- Top cover of a robot's round body, with a lifting neck passing through its middle. Heights are from the body wall's upper edge, which has a 200 mm outer radius.
- Neck: 80 mm radius. Round it lies a black rubber safety edge, out to 102 mm radius and up to 8.8 mm high. It must stay free to be pressed, and should not show from the side.
- Supports: three M4 pillars at 111 mm radius, 120° apart with one at the rear, tops at 2.8 mm.
- Front: a hood takes the space beyond 162 mm forward of the centre, 200 mm wide.
- The lowered head comes down as a cone, 9 mm high at 80 mm radius and rising 39° outward.
- Wiped daily, in ultraviolet light and disinfectant fog.
- 150 a year.

This is a wide, shallow ring with a visible surface, which suits vacuum forming: 3 mm ABS over one inexpensive tool, then paint. The rim leans in 1 mm over its 12 mm of height, so the sheet comes off the tool.

The section has two levels. An inner flat from 104 mm radius rests on the three pillars, its top at 5.8 mm. The opening leaves 2 mm round the safety edge, which still stands 3 mm proud and can be pressed.

From there the surface climbs to a rounded crown about 21 mm high, near 141 mm radius. That is some 12 mm above the black edge and hides it from the side. The head's cone is at about 58 mm there, so the two stay well apart.

The router cuts the neck's opening and a 200 mm wide notch for the hood, with 5 mm corners. Three 4.5 mm holes take the screws.

CAD program (build123d, mm):

```python
"""Deck. Its z counts from the floor: the body wall's upper edge is at DECK_Z. +x is the rear."""

import math
from functools import cache
from build123d import *

WALL = 3  # covers
BODY_R = 200
DECK_Z = 1014
FLAP_ANGLES = (0, 120, -120)
DECK_FLAT_Z, DECK_HOLE_R, DECK_SCREW_R = 1019.8, 104, 111
DECK_LINE = [(BODY_R, DECK_Z, 0), (199, 1026, 10), (134, 1037, 20), (118, DECK_FLAT_Z, 5), (DECK_HOLE_R, DECK_FLAT_Z, 0)]
HOOD_X = -162
HOOD_W = 200
HIGH = (Align.CENTER, Align.CENTER, Align.MAX)
CLEAR = {3: 3.4, 4: 4.5, 5: 5.5, 6: 6.6, 10: 11}
UP = (0, 0, 1)


def sin(angle):
    return math.sin(math.radians(angle))


def cos(angle):
    return math.cos(math.radians(angle))


def polar(radius, angle):
    return radius * cos(angle), radius * sin(angle)


def bore(d, depth, above=0):
    """A plain hole, down from each active place."""
    with Locations((0, 0, above)):
        Cylinder(d / 2, depth + above, align=HIGH, mode=Mode.SUBTRACT)


def wall_line(corners, inset=0.0, past=0.0):
    """A wall's section through corners (radius, height, fillet), moved in by inset; its ends run on by past."""
    points = [Vector(r, z) for r, z, _ in corners]
    ways = [(b - a).normalized() for a, b in zip(points, points[1:])]
    normals = [Vector(-w.Y, w.X) for w in ways]
    slide = lambda w, n: Vector(inset / n.X, 0) if abs(w.Y) > abs(w.X) else Vector(0, inset / n.Y)
    moved = [points[0] + slide(ways[0], normals[0]) - ways[0] * past]
    moved += [p + (a + b) * (inset / (1 + a.dot(b))) for p, a, b in zip(points[1:], normals, normals[1:])]
    moved.append(points[-1] + slide(ways[-1], normals[-1]) + ways[-1] * past)
    radii = [c[2] - (inset if a.cross(b).Z > 0 else -inset) for c, a, b in zip(corners[1:], ways, ways[1:])]
    with BuildLine() as line:
        FilletPolyline(*moved, radius=radii)
    return line.wire(), moved[0], moved[-1]


def wall_section(corners, outer=0.0, inner=WALL):
    """The section between two insets of a wall line, in the xz plane."""
    (first, a, b), (second, c, d) = wall_line(corners, outer), wall_line(corners, inner)
    return Plane.XZ * Face(Wire([*first.edges(), Edge.make_line(b, d), *second.edges(), Edge.make_line(c, a)]))


def hood_notch(gap=0.0):
    with BuildSketch() as notch:
        with Locations((HOOD_X - gap, 0)):
            RectangleRounded(100, HOOD_W - 2 * gap, 5 - gap, align=(Align.MAX, Align.CENTER))
    return notch.sketch


@cache
def make_deck():
    with BuildPart() as deck:
        revolve(wall_section(DECK_LINE), Axis.Z)
        extrude(Pos(0, 0, DECK_Z - 1) * hood_notch(), 40, dir=UP, mode=Mode.SUBTRACT)
        with Locations(*[(*polar(DECK_SCREW_R, a), DECK_FLAT_Z) for a in FLAP_ANGLES]):
            bore(CLEAR[4], WALL)
    return deck.part


result = make_deck()
```
